- Lines a microwave cavity and catches whatever leaks from the reaction vessel hanging in it.
- Datum, mm: the cavity's axis; z up from the cavity's floor.
- It stands on the floor and comes out upward through a Ø56 bore, which begins at z = 86.
- The collar that carries the vessel ends at z = 92, Ø52 there.
- Vessel and drain line keep within Ø47.3 and reach down to z = 14.5.
- It must hold a full charge of 30 mL below the vessel's body, which begins at z = 23.
- It must let 2.45 GHz through with little loss.
- Hot DMF at 90 °C, cut off at 110 °C.
- Made 300 times a year.

PTFE suits all three demands: it hardly absorbs microwaves, resists DMF and stands 110 °C. At 300 a year I turn it from bar, with no tool to pay for.

- **Bore.** 50 mm leaves 1.35 mm round the drain line.
- **Capacity.** 30 mL over 1,963 mm² stands 15 mm deep. On a 3 mm floor the level is about 18 mm, below the vessel's body.
- **Outside.** 55.5 mm gives a 2.75 mm wall. The lower edge tapers to 53.5 mm, so the cup finds the bore.
- **Height.** 90 mm brings the rim into the bore and leaves 2 mm under the collar. The collar's Ø52 end would overhang a flat rim by 1 mm a side, and a drip from its edge could run down outside. The rim therefore has an inward bevel at 45°, from 50 mm to 54 mm across over its top 2 mm: the collar's edge stands 1 mm a side inside it, and the drip runs in. The wall thins to 0.75 mm at the very top.

The 0.5 mm of play in the bore is tight. PTFE grows by about 0.13 mm per metre and kelvin, so a cup some 70 K warmer fills a cold bore. It should be lifted out cold.

The model, in CadQuery:

```python
"""Spill cup. Here the cavity's floor lies at z = 86, so every z is 86 more than in the brief."""

import cadquery as cq

CAVITY_FLOOR = 86
CAVITY_TOP = 172
LID_T = 5
LID_TOP = CAVITY_TOP + LID_T
CUP_OUT = [(53.5, CAVITY_FLOOR), (55.5, CAVITY_FLOOR + 1), (55.5, LID_TOP - 1)]
CUP_IN = [(50, CAVITY_FLOOR + 3), (50, LID_TOP - 3), (54, LID_TOP - 1)]  # the bevel leads in what drips from the collar's edge


def half_section(outside, inside):
    """The sketch that the cup is revolved from, shut at the bottom; outside and inside hold (diameter, z)."""
    points = [(0, outside[0][1]), *outside, *inside[::-1], (0, inside[0][1])]
    return cq.Workplane("XZ").polyline([(d / 2, z) for d, z in points]).close()


def make_spill_cup():
    return half_section(CUP_OUT, CUP_IN).revolve(360, (0, 0), (0, 1))


result = make_spill_cup()
```
